Three level rails, each 20 x 20 mm, lie one above another in the side wall of a rover's frame, with 85 mm clear between them. A post is wanted in each gap, at the middle of the 450 mm span, to brace the rails. One M5 screw comes through each rail on the posts' axis and reaches 11 mm into a post: the lower post takes one at both ends, the upper post only at its top. The outer side must stay flush with the rails, because a flat panel covers the wall. Someone leaning on the top rail can press a post with 180 N. Four are needed a year, for dry outdoor use.

A push of 180 N is small for a metal post, so the work lies in getting length and squareness right. I cut the post from 20 x 20 mm slotted 6063 profile, which lies flush with the rails on both sides.

It is sawn square to 85 mm, because its ends set the distance between the rails. The profile has a 4.2 mm core hole on its axis, the right size to tap M5. Both ends are tapped 15 mm deep, so the screw's 11 mm never reaches the end of the thread. One thread of the upper post stays empty, but both gaps then take the same piece. A plain spacer with a long through bolt would also hold the rails, but the bolt would have to pass all three. Here each screw is tightened separately as the wall is built up.

CAD program (build123d, mm):

```python
"""Post, drawn lying along x with its middle at the origin; in the wall it stands upright."""

from build123d import *

PROFILE, SLOT, LIP, SLOT_WIDE, SLOT_DEEP, CORE = 20, 6.2, 1.8, 11, 6.1, 4.2
FRAME_H = 230
POST = (FRAME_H - 3 * PROFILE) / 2
END_THREAD = 15


def profile_outline():
    half, floor, flank = PROFILE / 2, PROFILE / 2 - SLOT_DEEP, SLOT_WIDE / 2
    slot = [(half, SLOT / 2), (half - LIP, SLOT / 2), (half - LIP, flank), (flank + 1, flank), (floor, floor - 1)]
    side = [(half - 0.6, -half), (half, 0.6 - half), *((x, -y) for x, y in slot), *slot[::-1], (half, half - 0.6)]
    side, outline = side[1:] + [(half - 0.6, half)], []
    for _ in range(4):
        outline += side
        side = [(-y, x) for x, y in side]
    return outline


def profile_section():
    with BuildSketch(Plane.YZ) as section:
        Polygon(*profile_outline(), align=None)
        Circle(CORE / 2, mode=Mode.SUBTRACT)
    return section.sketch


length = POST

with BuildPart() as rail:
    extrude(profile_section(), length / 2, both=True)
    with Locations(Plane.YZ.offset(length / 2), Plane.ZY.offset(length / 2)):
        Hole(2.5, END_THREAD)  # M5

result = rail.part
```
